A robot arm's base turns through two belts. This part carries the motor and the countershaft between them.

Datum: the waist axis is x = y = 0, and the tops of four posts are z = 0.

- Posts, with M4 threads: (102, 35), (62, 35), (22, −84), (94, −38).
- Motor, hanging below at (84, 0): 57 mm square, pilot 38.1 mm, four M4 threads on a 47.14 mm square, 0.48 kg.
- Countershaft sleeve at (41.8, −68.4): barrel 26.97 mm across and 8 mm long, under a 29 mm collar. It is bonded in.
- A 78 mm hub turns on the waist axis at this level. Its toothed rim, 91.3 mm across, ends 1.5 mm below z = 0.
- Both centre distances, motor to countershaft and countershaft to waist, need 3 mm of adjustment.
- The waist belt pulls up to 106 N at the countershaft.
- Dry, indoors. 100 a year.

Two belts have to be tensioned from one plate, so there are two sets of slots. The motor's pilot and screw slots run along the line from motor to countershaft. The four post slots run along the line from countershaft to waist axis. Each set gives 3 mm. Moving the whole deck tensions the waist belt and leaves the motor belt as it was set.

The plate is 8 mm thick, the length of the sleeve's barrel. The sleeve sits in a 27 mm bore, with 0.03 mm for the adhesive and 6.5 mm of metal round it. The belt's 106 N over 27 × 8 mm is only 0.5 MPa.

The outline is drawn tight round the posts, motor and sleeve, and is hollowed to a 46 mm radius round the waist. That leaves 7 mm to the turning hub with the slots at mid travel. Every feature goes straight through or opens upward, so aluminium 6061-T6 plate is milled in one set-up.

CAD program (FreeCAD, mm):

```python
"""Motor deck."""

import math
import FreeCAD as App
import Part
from FreeCAD import Vector


def ring_of(diameter, angles):
    return [(diameter / 2 * math.cos(math.radians(a)), diameter / 2 * math.sin(math.radians(a))) for a in angles]


def square_of(side, centre=(0, 0)):
    return [(centre[0] + i * side / 2, centre[1] + j * side / 2) for i, j in ((1, 1), (-1, 1), (-1, -1), (1, -1))]


CLEARANCE = {2.5: 2.9, 3: 3.4, 4: 4.5, 5: 5.5, 8: 9}
NEMA23 = {"bolts": 47.14, "thread": 4, "pilot": 38.1}  # the kind with a tapped flange
ADJUST, PILOT_PLAY = 3, 0.3  # a motor or the motor deck slides in its slots, to tension its belt
LEAD_IN = 0.4
PLATE = 8  # the deck's thickness, which is the length of the sleeve's barrel
SLEEVE_SEAT = 27
DECK_MOTOR, DECK_COUNTER = (84, 0), ring_of(160.3, [-58.6])[0]  # for belts of 252 and 351
DECK_POSTS = [(102, 35), (62, 35), (22, -84), (94, -38)]
DECK_OUTLINE = [(108, -24, 7), (108, 24, 7), (*DECK_POSTS[0], 7), (*DECK_POSTS[1], 7), (0, 0, -46), (*DECK_POSTS[2], 7), (*DECK_COUNTER, 20), (*DECK_POSTS[3], 9)]


def seat(shape, point, top, diameter, depth):
    """A bore with a lead-in."""
    x, y = point
    bore = Part.makeCylinder(diameter / 2, depth, Vector(x, y, top - depth))
    lead_in = Part.makeCone(diameter / 2, diameter / 2 + LEAD_IN, LEAD_IN, Vector(x, y, top - LEAD_IN))
    return shape.cut(bore).cut(lead_in)


def wrap(circles):
    """The face inside a band drawn anticlockwise round circles (x, y, radius); a negative radius is passed on its other side."""
    rings, runs, edges = [(Vector(x, y, 0), r) for x, y, r in circles], [], []
    for (a, ra), (b, rb) in zip(rings, rings[1:] + rings[:1]):
        turn = math.atan2((b - a).y, (b - a).x) - math.acos((ra - rb) / (b - a).Length)
        out = Vector(math.cos(turn), math.sin(turn), 0)
        runs.append((a + out * ra, b + out * rb))
    for (p, q), (following, _), (centre, r) in zip(runs, runs[1:] + runs[:1], rings[1:] + rings[:1]):
        middle = centre + ((q - centre) + (following - centre)).normalize() * abs(r)
        edges += [Part.LineSegment(p, q).toShape(), Part.Arc(q, middle, following).toShape()]
    return Part.Face(Part.Wire(edges))


def slots(points, width, travel=ADJUST, angle=0):
    """Slots through the plate."""
    a = math.radians(angle)
    along, across = Vector(math.cos(a), math.sin(a), 0), Vector(-math.sin(a), math.cos(a), 0)
    tip, side = along * (width / 2), across * (width / 2)
    solids = []
    for x, y in points:
        start = Vector(x, y, 0) - along * (travel / 2)
        end = Vector(x, y, 0) + along * (travel / 2)
        outline = Part.Wire([
            Part.LineSegment(start - side, end - side).toShape(),
            Part.Arc(end - side, end + tip, end + side).toShape(),
            Part.LineSegment(end + side, start + side).toShape(),
            Part.Arc(start + side, start - tip, start - side).toShape(),
        ])
        solids.append(Part.Face(outline).extrude(Vector(0, 0, PLATE)))
    return solids


def motor_slots(motor, centre, angle=0):
    return slots([centre], motor["pilot"] + PILOT_PLAY, angle=angle) + slots(square_of(motor["bolts"], centre), CLEARANCE[motor["thread"]], angle=angle)


DECK_SLIDE = math.degrees(math.atan2(DECK_MOTOR[1] - DECK_COUNTER[1], DECK_MOTOR[0] - DECK_COUNTER[0]))
DECK_PULL = math.degrees(math.atan2(DECK_COUNTER[1], DECK_COUNTER[0]))

deck = wrap(DECK_OUTLINE).extrude(Vector(0, 0, PLATE))
deck = deck.cut(motor_slots(NEMA23, DECK_MOTOR, DECK_SLIDE))
deck = seat(deck, DECK_COUNTER, PLATE, SLEEVE_SEAT, PLATE)
deck = deck.cut(slots(DECK_POSTS, CLEARANCE[4], angle=DECK_PULL))

result = deck
Part.show(result)
```
